Four short arms stand out sideways from the long frame tubes of a spraying robot, two a side. They hold down the pump housing with the tank on top, and support the deck beyond the frame.

Datum: the outer side face of the long tube, which is steel and 40 mm high. The arm starts there, with its top flush with the tube's. An M8 housing bolt comes down through the deck 27 mm out; tank, water and housing put about 370 N on each. On the left side two cable bundles run underneath, square to the arm, and need push-in clips (6.5 mm hole) at 55 and 95 mm out. The skirt's inside is 163 mm out. The bolt must go in from above with no access to a nut. The place is damp. We build 480 a year, and would like one part for all four positions.

The load is small: 370 N at 27 mm is 10 N m, under 3 MPa in a 40 x 40 x 2 tube. What settles the section is the stock. For the deck to lie flat only the tops must be flush, which a lower tube could do too, but the long tube's own S235 stock takes the same end plug as the rest of the frame, and puts the arm's underside level with the long tube's for the cables that pass under both.

The length is 135 mm. It takes in the outer clip at 95, carries the deck most of the way to the skirt, and leaves room for an end plug. The inner end is sawn square and welded to the long tube.

Since nobody can reach a nut inside, the top wall gets an 11 mm hole for an M8 rivet nut, 27 mm from the inner end; its 2 mm wall suits one. Two 6.5 mm holes below take the cable clips. Only the left arms use them, but drilling all four alike keeps it to one part and one jig. All holes lie on the tube's centre line, so it fits either side.

CAD program (build123d, mm):

```python
"""Outrigger. Origin in the middle of the arm, x outward, z up; the long tube's outer face is at x = -67.5.
LONG_X, HOUSING_BOLT_X and SIDE_CLIP_X count from the robot's middle, 220 inside that face."""

from build123d import *

TUBE, TUBE_WALL, TUBE_R = 40, 2, 4  # frame tube
RIVET_HOLE = 11
LONG_X = 200
OUTRIGGER_L = 135
HOUSING_BOLT_X = 247
OUTRIGGER_X = LONG_X + (TUBE + OUTRIGGER_L) / 2
PEG_HOLE = 6.5
SIDE_CLIP_X = (275, 315)
HIGH = (Align.CENTER, Align.CENTER, Align.MAX)
X, Y, Z = Vector(1, 0, 0), Vector(0, 1, 0), Vector(0, 0, 1)


def at(point, z_dir=Z, x_dir=None):
    """A place whose z axis points along z_dir."""
    return Location(Plane(origin=point, z_dir=z_dir, x_dir=x_dir or (Y if abs(Vector(z_dir).X) > 0.9 else X)))


def box_tube(length, side=TUBE, wall=TUBE_WALL, r=TUBE_R, plane=Plane.XY):
    """Square tube about the plane's normal, centred on the origin."""
    with BuildPart() as part:
        with BuildSketch(plane):
            RectangleRounded(side, side, r)
            RectangleRounded(side - 2 * wall, side - 2 * wall, r - wall, mode=Mode.SUBTRACT)
        extrude(amount=length / 2, both=True)
    return part.part


def drill(d, depth, *places):
    """Holes in the part being built, each going down from its place."""
    with Locations(*places):
        Cylinder(d / 2, depth, align=HIGH, mode=Mode.SUBTRACT)


with BuildPart() as part:
    add(box_tube(OUTRIGGER_L, plane=Plane.YZ))
    drill(RIVET_HOLE, TUBE_WALL, (HOUSING_BOLT_X - OUTRIGGER_X, 0, TUBE / 2))
    drill(PEG_HOLE, TUBE_WALL, *[at((x - OUTRIGGER_X, 0, -TUBE / 2), -Z) for x in SIDE_CLIP_X])

result = part.part
```
